Reservoir fluid, at no more than 2 bar, enters a brake cylinder through a plastic elbow, and this piece must seal the elbow, hold it in, let it be turned by hand and keep it where it is set. From the face of the cylinder's inlet boss, a 15 mm socket runs 14.5 mm deep with a 16.6 mm groove between 6 and 9 mm; the elbow's 7.8 mm spigot passes through, with a 14.5 mm flange 1.6 mm above the face and a catch shoulder 9.2 mm below it. The fluid is DOT 3 or 4, the range -40 to +120 °C with mud outside, and the order is for 50,000 a year.

Sealing and holding by friction both call for squeezed rubber, so this is a thick EPDM sleeve, compression moulded.

Free, it is 15.6 mm outside with a 7.2 mm hole, a wall of 4.2 mm. Between socket and spigot only 3.6 mm is left, a squeeze of 14%. That seals both faces and gives the friction that holds the elbow's direction.

Squeezed rubber grows in length, by an estimated 0.6 to 1.1 mm. The sleeve therefore reaches only 8 mm into the socket, so the catch can still come out behind it.

A 0.6 mm bead with a sloped lead snaps into the groove, and the spigot inside keeps it from folding out. A 17 mm rim, 1.6 mm thick, lies on the boss and carries the elbow's flange.

CAD program (CadQuery, mm):

```python
"""Inlet grommet. z = 0 lies on the boss's face. Its bead snaps into the socket's groove, and the elbow's spigot keeps it there."""

import cadquery as cq

BREAK = 0.5
BOSS_X = 25
SOCKET_D = 15
SOCKET_GROOVE_X, SOCKET_GROOVE_W = 16, 3  # wide enough for the bead to move in as the grommet grows
BEAD, BEAD_PLAY = 0.6, 0.1  # height of the bead, and its end play
TUBE_D = 7.8
RIM_D, RIM_T = 17, 1.6
GROMMET_D, GROMMET_HOLE, GROMMET_L = SOCKET_D + 0.6, TUBE_D - 0.6, 8
STOP_FLANGE_D = 14.5

r, groove = GROMMET_D / 2, SOCKET_GROOVE_X - BOSS_X
bead = groove + SOCKET_GROOVE_W - BEAD_PLAY
grommet = (
    cq.Workplane("XZ")
    .polyline([
        (GROMMET_HOLE / 2, -GROMMET_L), (r - BREAK, -GROMMET_L), (r + BEAD, bead - BREAK), (r + BEAD, bead), (r, bead),
        (r, 0), (RIM_D / 2, 0), (RIM_D / 2, RIM_T - BREAK), (STOP_FLANGE_D / 2 - BREAK, RIM_T),
        (GROMMET_HOLE / 2 + BREAK, RIM_T), (GROMMET_HOLE / 2, RIM_T - BREAK),
    ])
    .close()
    .revolve(360, (0, 0, 0), (0, 1, 0))
)

result = grommet
```
